This spar closes the rear of a drone's outer wing just ahead of the control surface, and holds that surface's three hinge brackets upright. It runs 711 mm along the wing. Measured from its inboard end, the brackets sit at 14, 354 and 694 mm, on the chord plane; each has a tang 4 mm high and 1.5 mm thick that passes forward through the spar into an anchor on its front face. The skins leave about 12.7 mm of height at the inboard end and 7.8 mm at the tip, and foam fills the wing ahead. A hinge brings up to 20 N up or down. With one in each wing, 240 are needed a year.

A long, light strip with three slots suits laser cutting, and the loads are small enough for aircraft plywood. It bonds well to foam and skins, and changes its length less with temperature than a printed strip would.

The spar is 2 mm thick. It tapers from about 12.4 mm to 7.5 mm, so that a thin glue line remains under each skin over the whole length.

The slots are 1.8 × 4.2 mm, which leaves 0.1 to 0.15 mm round each tang. At the outer hinge only about 1.7 mm of wood remains above and below the slot. The anchor ahead of it therefore takes the tang's bending, and passes it to the spar round the slot through its glued face, 14 mm wide and 7 mm high.

The model, in CadQuery:

```python
"""Rear spar, drawn flat: X runs outboard from its inboard end, Y up from the chord plane, and Z through its thickness."""

import math
import cadquery as cq

WING_Z = 263                                # chord plane and thrust line above the floor
ROOT_X, TIP_X = 260, 1488                   # wing joint and winglet joint
LE_Y, LE_SWEEP = -235, 0.317                # leading edge: on the centreline, and mm back a mm of span (17.6 deg)
TE_Y, TE_SWEEP = 94, 0.191
THICKNESS = 0.093                           # aerofoil inside the skins, 8 % thick
CAMBER_ROOT, CAMBER_TIP = 21, 3             # slightly reflexed mean line; the wing has no twist, and is trimmed by the shape of its elevons
GLUE = 0.12
SEAM = 0.1
TIP_RIB_X = 1474
REAR_SPAR = 0.72
WEB = 2
HINGE_LINE = 0.765
ELEVON_X = 780
ELEVON_L = 704
HINGES_U = (12, ELEVON_L / 2, ELEVON_L - 12)
BRACKET_T = 1.5
BRACKET_W = 4


def leading(x):
    return LE_Y + LE_SWEEP * abs(x)


def trailing(x):
    return TE_Y + TE_SWEEP * abs(x)


def chord(x):
    return trailing(x) - leading(x)


def aerofoil(x, s, side):
    """Height of the wing's inside above (side 1) or below (-1) the chord plane, at the part s of the chord."""
    camber = CAMBER_ROOT + (CAMBER_TIP - CAMBER_ROOT) * (abs(x) - ROOT_X) / (TIP_X - ROOT_X)
    return (1 - s) * (chord(x) * THICKNESS * math.sqrt(s) * (1 + 0.35 * s) + side * camber * s * (0.8 - s))


def chord_line(x, s):
    return leading(x) + s * chord(x)


def line_plane(s, x):
    """Along a line of the wing at the part s of the chord: X outboard, Y aft, Z up."""
    return cq.Plane(
        origin=(x, chord_line(x, s), WING_Z),
        xDir=(1, chord_line(x + 1, s) - chord_line(x, s), 0),
        normal=(0, 0, 1),
    )


HINGE = line_plane(HINGE_LINE, ELEVON_X)


def behind_hinge(u, s):
    """How far the line at the part s of the chord lies behind the hinge, at u along it."""
    a, b = (HINGE.toLocalCoords(cq.Vector(x, chord_line(x, s), WING_Z)) for x in (ROOT_X, TIP_X))
    return a.y + (b.y - a.y) * (u - a.x) / (b.x - a.x)


def wing_depth(xs, y, side):
    """The room above or below the chord plane that keeps a glue line from the skin at all of xs."""
    def room(x):
        s = (y - leading(x)) / chord(x)
        return aerofoil(x, s, side) - GLUE * math.hypot(1, (aerofoil(x, s + 1e-4, side) - aerofoil(x, s, side)) / (1e-4 * chord(x)))
    return min(map(room, xs))


REAR_SPAR_X = (ELEVON_X, TIP_RIB_X - 0.35)
REAR_LINE = line_plane(REAR_SPAR, REAR_SPAR_X[0])


def along(line, x):
    return (x - line.origin.x) / line.xDir.x


BRACKETS_U = [REAR_LINE.toLocalCoords(HINGE.toWorldCoords((u, behind_hinge(u, REAR_SPAR), 0))).x for u in HINGES_U]

length = along(REAR_LINE, REAR_SPAR_X[1])


def edge(k, side):
    return (k * length, side * wing_depth([REAR_SPAR_X[k]], chord_line(REAR_SPAR_X[k], REAR_SPAR) + WEB / 2, side))


result = (
    cq.Workplane("XY")
    .polyline([edge(0, -1), edge(1, -1), edge(1, 1), edge(0, 1)])
    .close()
    .pushPoints([(u, 0) for u in BRACKETS_U])
    .rect(BRACKET_T + 2 * 0.15, BRACKET_W + 2 * SEAM)
    .extrude(WEB)
)
```
